A 60 W transformer on a circuit board needs a former that carries its windings, its core and its pins. Datum: the board's face under the transformer's middle; y along the core's middle leg, z up, in mm.

- Core ETD 29 (IEC 63093-6), axis at z 13: middle leg 9.5 in diameter, window 22.7 in diameter and 22 long. The yokes' underside is at z 8.25.
- Windings: turns over 12.3 of length with an insulating margin of 3.2 at each end, built up to 20 in diameter.
- Six knurled pins, 1 × 10, reach 3.1 below the board's face. Four stand at y 12.7, x ±2.54 and ±7.62; two at y -12.7, x ±5.08.
- Live and low-voltage pins stay at opposite ends.
- Leads are soldered to the pins; flame-retardant.
- 4,000 a year.

Glass-filled PBT of a V-0 grade is stiff, flame-retardant and insulating, and moulds in thin walls. The tube has a bore of 10 over the 9.5 leg and an outside of 12, so its wall is 1.

The flanges are 21.6 in diameter: 0.8 above the finished windings and 0.55 inside the core's window. At 21.1 long, the bobbin has 0.45 of play at each end. Between the flanges lie 18.7, just the turns and both margins.

A rail 24 wide runs under each yoke, with its top at z 8.2, so the core rests on it. Two feet per rail stand on the board and leave an open space between them for leads and solder. The pins press 2.1 deep into the rails.

The mould opens along the bore, which flares by 0.1 a side toward each end. Two slides form the winding room, and the lower one also makes the pin holes. The bore's mouth reaches down to z 7.9, and each rail's top stands 0.3 higher, where a plain rail would lock the mould's pin for the bore. So the flaring bore runs on through the top of each rail to its outer end, as a groove 3.4 wide and 0.3 deep; the core rests on both sides of it.

The part in FreeCAD (millimetres):

```python
"""Flyback bobbin. It lies along y, and stands on the board at z = 0. A rail under each yoke of the core carries the pins."""

import math

import FreeCAD as App
import Part
from FreeCAD import Vector

BACK = Vector(0, 1, 0)
BOTH = (-1, 1)
KNURL_FIT = 0.03  # on a knurled pin's plain diameter; the raised knurl that grips is not drawn
BOARD_T = 1.6
LEAD_TRIM = 1.5
ETD = (29.8, 9.5, 15.8)
ETD_Z = 13
BOBBIN_BORE, BOBBIN_TUBE, BOBBIN_FLANGE, BOBBIN_L, BOBBIN_WALL = 10, 12, 21.6, 21.1, 1  # ETD 29 bobbin
BOBBIN_RAIL, BOBBIN_PIN = (24, 4.2, 3.4), (1, 10)
RAIL_Z, COIL_L = ETD_Z - ETD[1] / 2 - 0.05, BOBBIN_L - 2 * BOBBIN_WALL - 0.4
BOBBIN_PINS = {"primary": [(5.08 * (k - 1.5), 12.7) for k in range(4)], "secondary": [(5.08 * s, -12.7) for s in BOTH]}


def outline(points):
    return Part.makePolygon(points + points[:1])


(w, reach, h), end, foot = BOBBIN_RAIL, BOBBIN_L / 2, 1.5


def rail(y, inset):
    """The rail's outline at y, with every side moved in by the inset."""
    outer, inner = w / 2 - inset, w / 2 - foot + inset
    half = [(outer, RAIL_Z - inset), (outer, inset), (inner, inset), (inner, RAIL_Z - h + inset)]
    return outline([Vector(x, y, z) for x, z in half + [(-x, z) for x, z in half[::-1]]])


half = [(BOBBIN_BORE / 2 + 0.1, end), (BOBBIN_FLANGE / 2, end), (BOBBIN_FLANGE / 2, end - BOBBIN_WALL), (BOBBIN_TUBE / 2, COIL_L / 2)]
profile = [(BOBBIN_BORE / 2, 0), *half, *[(r, -y) for r, y in half[::-1]]]
tube = Part.Face(outline([Vector(r, y, ETD_Z) for r, y in profile])).revolve(Vector(0, 0, ETD_Z), BACK, 360)

taper = reach * math.tan(math.radians(0.6))
# the flaring bore runs on through the top of each rail, so that the mould's pin for it draws out
bore, run = BOBBIN_BORE / 2, 2 * end  # twice as far as the flange's face, and so with twice the flare
ways = [Part.makeCone(bore + 0.2, bore, run, Vector(0, -run, ETD_Z), BACK), Part.makeCone(bore, bore + 0.2, run, Vector(0, 0, ETD_Z), BACK)]
rails = [Part.makeLoft([rail(s * end, 0), rail(s * (end + reach), taper)], True, True).cut(way) for s, way in zip(BOTH, ways)]
bobbin = tube.multiFuse(rails).removeSplitter()

pin_r, pin_l = (BOBBIN_PIN[0] - KNURL_FIT) / 2, BOBBIN_PIN[1] - BOARD_T - LEAD_TRIM
pins = [Part.makeCylinder(pin_r, pin_l, Vector(x, y, 0)) for x, y in sum(BOBBIN_PINS.values(), [])]
bobbin = bobbin.cut(Part.makeCompound(pins))

result = bobbin
Part.show(result)
```
